A soft companion robot gets two shining black eyes, and children will pull at them: 90 N, straight out. Make one design for both sides, 6,000 a year.

Measure depths inward from the outside of the skin, along the eye's axis. The skin is silicone, 2.8 mm thick, curved to a radius of about 79 mm, with a 7 mm hole. Behind it a hard shell has its outer face at 3.0 mm and a flat inner face at 6.3 mm, with an 8.3 mm hole. A sprung washer bears on that inner face. Its six fingers, parted by 1 mm slits, end round a 7.1 mm opening, between 13.3 and 14.3 mm deep, and must catch the eye there.

The eye is pushed in from outside by hand, once. No gap may show between it and the skin, and the dome gets wiped with a damp cloth.

Gloss, black and a snap fit point to ABS, injection moulded and polished. A solid ball would show sink marks, so it is a 2 mm shell, 24 mm across, with a cored stem.

The 8 mm stem clears the shell's hole by about 0.1 mm all round and stretches the skin's 7 mm hole, which seals it. A groove 7 mm across takes the fingers, and a barb tapering to 6.2 mm finds their opening. At the groove the stem has π(3.5² − 2.1²) = 24.6 mm², so 90 N gives 3.7 MPa. The barb's ledge, less the slits, has about 8 mm²: 11 MPa, well under what ABS bears.

The rim is set 1.6 mm below the skin's surface at the axis. The skin falls away by 12² / (2 x 79) = 0.9 mm out there, so the rim beds in by 0.7 mm. That closes the gap and hides the gate's scar.

The part in FreeCAD (millimetres):

```python
"""Eye: z = 0 is its rim, 1.6 mm below the skin's outside at the axis, and z points out of the skin."""

import math

import FreeCAD as App
import Part
from FreeCAD import Vector

EYE_D, EYE_BALL_R, EYE_COLLAR = 24, 11.6, 2.5
EYE_WALL = 2
STEM_D = 8
STEM_NECK_D = 7
STEM_BORE = 4.2
BARB_L, BARB_TIP_D = 3, 6.2
FINGER_T = 1
FINGER_DROP = 7
WASHER_DEPTH = 4.7  # from the eye's rim to the flat inner face of the hard shell behind the skin, which the washer bears on
GROOVE_Z = (-WASHER_DEPTH - FINGER_DROP + 2.8, -WASHER_DEPTH - FINGER_DROP - FINGER_T)
ROOT = 0.5


def at(x, z):
    """A point of the section, which lies in the XZ plane."""
    return Vector(x, 0, z)


def arc(centre, start, end):
    """The shorter arc about centre from start to end."""
    middle = ((start - centre) + (end - centre)).normalize() * (start - centre).Length
    return Part.Arc(start, centre + middle, end).toShape()


neck_top, neck_low = GROOVE_Z
tip, roof = neck_low - BARB_L, EYE_COLLAR + EYE_BALL_R - EYE_WALL
ball = at(0, EYE_COLLAR)
inner_r = EYE_BALL_R - EYE_WALL

# root fillet between the stem's outside and the inside of the ball
stem_low = at(STEM_D / 2, neck_top)
stem_up = (at(STEM_D / 2 + 0.2, roof + 0.5) - stem_low).normalize()
stem_out = Vector(stem_up.z, 0, -stem_up.x)
start = stem_low + stem_out * ROOT
offset = start - ball
along = offset.dot(stem_up)
rise = -along + math.sqrt(along**2 - offset.dot(offset) + (inner_r - ROOT) ** 2)
root_centre = start + stem_up * rise
root_stem = root_centre - stem_out * ROOT
root_ball = ball + (root_centre - ball).normalize() * inner_r

# fillet at the closed end of the bore
bore_low = at(STEM_BORE / 2, tip)
bore_top = roof - 0.5
bore_up = (at(STEM_BORE / 2 - 0.25, bore_top) - bore_low).normalize()
bore_in = Vector(-bore_up.z, 0, bore_up.x)
start = bore_low + bore_in * ROOT
bore_centre = start + bore_up * ((bore_top - ROOT - start.z) / bore_up.z)
bore_side = bore_centre - bore_in * ROOT
bore_end = at(bore_centre.x, bore_top)

# cored stem with its groove and barb
stem = Part.makePolygon([
    bore_side,
    bore_low,
    at(BARB_TIP_D / 2, tip),
    at(STEM_D / 2, neck_low - 0.6),
    at(STEM_D / 2, neck_low),
    at(STEM_NECK_D / 2, neck_low),
    at(STEM_NECK_D / 2, neck_top),
    stem_low,
    root_stem,
])
collar = Part.makePolygon([
    at(inner_r, EYE_COLLAR),
    at(EYE_D / 2 - EYE_WALL, 0),
    at(EYE_D / 2, 0),
    at(EYE_BALL_R, EYE_COLLAR),
])
crown = at(0, roof + EYE_WALL)
core = Part.makePolygon([crown, at(0, bore_top), bore_end])

section = Part.Wire(
    core.Edges
    + [arc(bore_centre, bore_end, bore_side)]
    + stem.Edges
    + [arc(root_centre, root_stem, root_ball), arc(ball, root_ball, at(inner_r, EYE_COLLAR))]
    + collar.Edges
    + [arc(ball, at(EYE_BALL_R, EYE_COLLAR), crown)]
)
eye = Part.Face(section).revolve(Vector(0, 0, 0), Vector(0, 0, 1), 360)

result = eye
Part.show(result)
```
